A wire gate on a frame rack turns about an upright axis, and its upper end needs a fixed pivot.

The pivot stands in an aluminium step, in a reamed hole 2.5 mm in diameter and 5.5 mm deep. Taking the step's face as zero, the gate's flattened end is 1 mm thick, with its underside 3.1 mm up and a 2 mm eye. It is put on from above after the pivot is in place. From then on it must stay captive, turn through about 330 degrees and have 0.5 mm of room to rock.

Another rack may rest 5.5 mm above the step, so stay below that. The gate pushes sideways with about 15 N at its eye and presses down by spring force. The rack is washed in water. 2,000 are needed each year.

Since the eye goes on last and must stay on, the post is turned from stainless 304 and its top is riveted over in place.

The shank is 2.52 mm in diameter and 4.5 mm long, a press fit in the 2.5 mm hole, with a 0.3 mm lead-in chamfer. A 3.5 mm collar stops on the step and sets the height: it is 3.1 mm long, and its top is the shoulder the eye rests on.

Above it, the spigot is 1.8 mm in diameter for the 2 mm eye, and 1.5 mm long for the 1 mm thickness, which gives the 0.5 mm of rocking room. The riveted head is 2.8 mm wide and 0.6 mm high, so the eye cannot lift off. Its 3.5 mm³ takes 1.4 mm of the 1.8 mm spigot, so the post is turned without a head and with the spigot 2.9 mm long. A slotted 0.5 mm shim laid on the eye keeps the rocking room during riveting and is then drawn out. The top ends 5.2 mm above the step, 0.3 mm under the rack above.

Bending at the step is 15 × 3.6 / 1.57 = 34 MPa.

The model, in CadQuery:

```python
"""Gate post as riveted; it is turned with a longer spigot and no head."""

import cadquery as cq

HEIGHT = 142.9
GATE_TOP = 141
EYE_T = 1
TOP_STEP = 5.5
POST_D, POST_CHAMFER = 3.5, 0.3
SHANK_D = 2.52
SHANK_LENGTH = 4.5
SPIGOT_D = 1.8
SPIGOT_LENGTH = 1.5
RIVET_D, RIVET_H = 2.8, 0.6
POST_Z = HEIGHT - TOP_STEP
POST_LENGTH = GATE_TOP - EYE_T / 2 - POST_Z


def plain_post(spigot_length):
    shank = (
        cq.Workplane("XY")
        .circle(SHANK_D / 2)
        .extrude(-SHANK_LENGTH)
        .edges("<Z")
        .chamfer(POST_CHAMFER)
    )
    body = cq.Workplane("XY").circle(POST_D / 2).extrude(POST_LENGTH)
    spigot = (
        cq.Workplane("XY")
        .workplane(offset=POST_LENGTH)
        .circle(SPIGOT_D / 2)
        .extrude(spigot_length)
    )
    return shank.union(body).union(spigot)


rivet = (
    cq.Workplane("XY")
    .workplane(offset=POST_LENGTH + SPIGOT_LENGTH)
    .circle(RIVET_D / 2)
    .extrude(RIVET_H)
    .edges(">Z")
    .fillet(RIVET_H / 2)
)

result = plain_post(SPIGOT_LENGTH).union(rivet)
```
